A drone's landing gear is screwed up against a thin floor: 0.76 mm of aluminium under a 1.5 mm doubler. This part backs one of the four inner screws from inside.

- Datum: the craft's vertical axis, in one quadrant of the floor.
- Screw: M4, at x 54.3, y 59.8 mm, with a 7.5 mm head on this part.
- The other three quadrants are mirror images. One part number must serve all four.
- In one quadrant it also seats a 45 g power module, 36 x 28 mm, centred at x 70.4, y 22.9 and turned 18 degrees.
- Free floor: x 39 to 79.9, y 2 to 68 mm.
- Load: about 70 N of pull on the screw when the craft rests on one skid, and more in a hard landing.
- Dry, inside a closed body.
- 1,200 a year.

The screw's small head would work on a thin floor, so the pad has to spread its pull. A flat plate does that, and phenolic laminate is light and bonds well to the doubler.

It is 2 mm thick and 39 x 56 mm, which nearly fills the free floor. The length carries it from the screw to the power module, most of which then rests on a level face.

The only hole is 4.5 mm, for the M4 screw. It lies 5.2 mm from a short edge, so the head's 3.8 mm radius still bears fully. The hole is off centre both ways, but the plate has no upper or lower face: turned over, it fits the mirrored quadrants, and one part serves all four.

It is drilled and routed from sheet, with 2 mm corners, and needs no tooling of its own.

CAD program (CadQuery, mm):

```python
"""Floor pad. Backs a screw of the landing gear; it is turned over for the opposite hand.

Its origin is the middle of its underside, at x 59, y 37 from the craft's axis."""

import math

import cadquery as cq

PLATE_T = 2
PAD_SIZE, PAD_AT = (39, 56), (59, 37)
POST_AT = (84, 64)
CORNER_R = 2  # left by the router
M4_HOLE = 4.5
LEG_SPLAY = 8
MOUNT_SCREW_X = -30
MOUNT_SCREW = (
    POST_AT[0] + MOUNT_SCREW_X * math.cos(math.radians(LEG_SPLAY)),
    POST_AT[1] + MOUNT_SCREW_X * math.sin(math.radians(LEG_SPLAY)),
)

pad = (
    cq.Workplane("XY")
    .box(*PAD_SIZE, PLATE_T, centered=(True, True, False))
    .edges("|Z")
    .fillet(CORNER_R)
    .faces(">Z")
    .workplane(origin=(0, 0, PLATE_T))
    .pushPoints([(MOUNT_SCREW[0] - PAD_AT[0], MOUNT_SCREW[1] - PAD_AT[1])])
    .hole(M4_HOLE)
)

result = pad
```
